Top plate of an autonomous cart: it carries a robot arm and a rack, and tools lie on it. Positions are x, y in mm from its middle.

- It covers a skin of 994 × 586 with 115 corner radii.
- Frame below: M6 at x ±87 and ±262, y ±250. Skin: M4 at (±353.5, ±281) and (±485, ±150). Nothing may stand proud there.
- Arm at (312, -127): four M10 on a 180 square clamp it through to beams below, with up to 433 N m of tilt. Two 8 mm dowels, 85 each side along x, locate it. A 28 mm socket hangs through the centre.
- Rack at (-301, 99): M5 on 120 × 290 and M4 on 200 × 250, screwed in from above only.
- Cables pass at (305, 127) in a grommet for a 40 hole.
- Keep it light. 40 a year.

The plate must take threads from above, sunk screw heads and the arm's clamping. Steel would do it at three times the weight, so I use 8 mm 6061-T6, about 12 kg, laser cut, then drilled and milled in a jig.

The thickness suits both needs: M5 gets 8 mm of thread, and an M6 countersink, 3.4 mm deep, leaves 4.6 mm under the head. The arm's tilt goes through the four 11 mm holes into the beams, so the plate is only clamped there.

One dowel has a reamed 8 mm hole, the other a slot of 10 × 8.06 mm pointing at it. That fixes position and angle, yet lets arm and deck be drilled apart. The slot is milled, as a laser does not hold its width to a few hundredths. A 50 mm hole gives the socket and its plug room. The top edge has a milled 2 mm bevel, so that it is not sharp to the hand. Two spare M5 threads lie at the rack's end.

The model, in CadQuery:

```python
"""Deck."""

import cadquery as cq

CLEAR = {2.5: 2.9, 3: 3.4, 4: 4.5, 5: 5.5, 6: 6.6, 8: 9, 10: 11}
SUNK_HEAD = 2.24  # ISO 10642: head across, in thread diameters
FOOT_PCD = 170
FOOT_DOWEL = (8, 30)
FOOT_SLOT = (10, 8.06)  # foot and deck take one dowel in a reamed hole and the other in this slot, which points at the hole
CART_L = 994
CART_W = 586
CART_R = 115
DECK_T = 8
DECK_BEVEL = 2
ARM_AT = (312, -127)
ADAPTER_BOLTS = 180


def grid_of(dx, dy, centre=(0, 0)):
    return [(centre[0] + i * dx / 2, centre[1] + j * dy / 2) for i in (-1, 1) for j in (-1, 1)]


RAIL_Y = 250
DECK_SCREW_X = (-262, -87, 87, 262)
DECK_SCREWS = [(x, y) for x in DECK_SCREW_X for y in (-RAIL_Y, RAIL_Y)]
CABLE_HOLE = (305, 127)
GROMMET_D = 40
SPARE_TAPS = [(-386, -118), (-321, -196)]
SHELL_SCREWS = [(-353.5, -281), (-353.5, 281), (-485, -150), (-485, 150)]
RACK_AT = (-301, 99)
CONTROLLER_BOLTS = (200, 250)
FLOOR_BOLTS = (120, 290)


def both_ends(places):
    return [(end * x, end * y) for end in (1, -1) for x, y in places]


deck = (
    cq.Workplane("XY")
    .box(CART_L, CART_W, DECK_T, centered=(True, True, False))
    .edges("|Z").fillet(CART_R)
    .faces(">Z").edges().chamfer(DECK_BEVEL)
)

# arm, its adapter and the cable
deck = (
    deck.faces(">Z").workplane(origin=(0, 0, DECK_T))
    .pushPoints([ARM_AT]).hole(50)
    .pushPoints([CABLE_HOLE]).hole(GROMMET_D)
    .pushPoints(grid_of(ADAPTER_BOLTS, ADAPTER_BOLTS, ARM_AT)).hole(CLEAR[10])
    .pushPoints([(ARM_AT[0] - FOOT_PCD / 2, ARM_AT[1])]).hole(FOOT_DOWEL[0])
    .pushPoints([(ARM_AT[0] + FOOT_PCD / 2, ARM_AT[1])]).slot2D(*FOOT_SLOT).cutThruAll()
)

# countersunk screws, and threads at the major diameter
deck = (
    deck.faces(">Z").workplane(origin=(0, 0, DECK_T))
    .pushPoints(DECK_SCREWS).cskHole(CLEAR[6], SUNK_HEAD * 6, 90)
    .pushPoints(both_ends(SHELL_SCREWS)).cskHole(CLEAR[4], SUNK_HEAD * 4, 90)
    .pushPoints(grid_of(*FLOOR_BOLTS, RACK_AT)).hole(5)
    .pushPoints(grid_of(*CONTROLLER_BOLTS, RACK_AT)).hole(4)
    .pushPoints(SPARE_TAPS).hole(5)
)

result = deck
```
